This case joins output bearing and gear in a robot joint; 2,000 a year. Measure along the axis from the joint's output face, z = 0.

- Crossed roller bearing 60 × 90 × 13 at z 15 to 28, with a 0.3 mm shim behind its outer ring. A cap enters the same bore; its flange lies at z 14.
- Fixed gear ring, 110 mm across, z 43 to 53, on a 0.15 mm friction shim. Eight M4 × 20 hold it, on a 100 mm circle from 0°.
- On that circle eight M5 (from 22.5°) and two M3 (11.25°, 191.25°) pass right through.
- Motor case from z 51.5, centred by the gear ring.
- A gear cup, 82 mm across, turns inside from z 31.
- Outside: a 116 mm bore, with a 1.2 mm O-ring at the motor end. Further forward a seal's lip rubs on the case.

Worst tilt is 260 N m. Water outside, grease inside.

Every surface is round, so I turn the case from both ends in 6061-T6 and drill it. The lip would wear bare aluminium, so it is hard anodised.

The outside is 115.8 mm, to slide into the 116 mm bore. The bearing's seat is 90 mm across and runs from z 14 to 28.3, which leaves room for the shim. Its shoulder is 4 mm wide. Behind it the room opens to 84.6 mm, so the 82 mm cup clears by 1.3 mm and most of the shoulder still has solid metal behind it under tilt.

At the motor end a 110 mm pocket, 8.65 mm deep, takes the gear ring. The ring stands 1.5 mm proud and centres the motor case. The M4 threads are 11 mm deep for 10 mm of screw.

A step in the rear outer corner leaves 0.95 mm for the 1.2 mm O-ring, a squeeze of about a fifth. The rim there is still 2 mm thick.

The part in CadQuery (millimetres):

```python
"""Gear case 32."""

import cadquery as cq

CASE_PLAY = 0.2  # of gear case and bearing cap in their link
LEAD = 0.5
SPLINE_SINK = 1.5
CASE_GLAND = (0.95, 1.6)
SHIM = 0.15  # diamond-coated foil in the bolted faces of splines and hub
BEARING_SHIM = 0.3  # each ring of the output bearing is measured with its pocket, and its shim picked for the nip

count = 8  # screws in each circle
case_d = 116
mount = (100, 5)  # circle, screw
bearing = (60, 90, 13)  # crossed roller: bore, outside, width
sensor_thickness = 9
spline = (110, 10, 100, 4, 20)  # outside, width, circle, screw, its length
cup = (82, 22)  # outside, length

bearing_z = sensor_thickness + 6
shoulder_z = bearing_z + bearing[2]
cup_z = shoulder_z + 3
motor_z = cup_z + cup[1]
wave_z = motor_z - spline[1]

PITCH = {4: 0.7}
CLEAR = {3: 3.4, 5: 5.5}


def make_gear_case():
    """The seam seal runs on its hard anodised rim."""
    front, rear, r = bearing_z - 1, motor_z - SPLINE_SINK, (case_d - CASE_PLAY) / 2
    seat_r, spline_r = bearing[1] / 2, spline[0] / 2
    gland_r, gland_z = case_d / 2 - CASE_GLAND[0], rear - CASE_GLAND[1]
    floor, shoulder = wave_z - SHIM, shoulder_z + BEARING_SHIM
    room_r, lip_r = cup[0] / 2 + 1.3, seat_r - 4
    m, length = spline[3:]
    thread = length - spline[1] + 1.5 * PITCH[m]

    body = (
        cq.Workplane("XZ")
        .polyline([
            (seat_r, front + LEAD), (seat_r + LEAD, front),
            (r, front), (r, gland_z), (gland_r, gland_z), (gland_r, rear),
            (spline_r + 0.3, rear), (spline_r, rear - 0.3), (spline_r, floor),
            (room_r, floor), (room_r, cup_z), (lip_r, cup_z),
            (lip_r, shoulder), (seat_r, shoulder),
        ])
        .close()
        .revolve(360, (0, 0, 0), (0, 1, 0))
    )

    return (
        body.copyWorkplane(cq.Workplane("XY", origin=(0, 0, floor)))
        # For the mounting screws, and for the two screws that keep a loose drive together.
        .polarArray(mount[0] / 2, 180 / count, 360, count)
        .hole(CLEAR[mount[1]])
        .polarArray(mount[0] / 2, 90 / count, 360, 2)
        .hole(CLEAR[3])
        # tapped holes for the spline's screws
        .polarArray(spline[2] / 2, 0, 360, count)
        .cboreHole(m - PITCH[m], m, thread, thread + 2 * PITCH[m])
    )


result = make_gear_case()
```
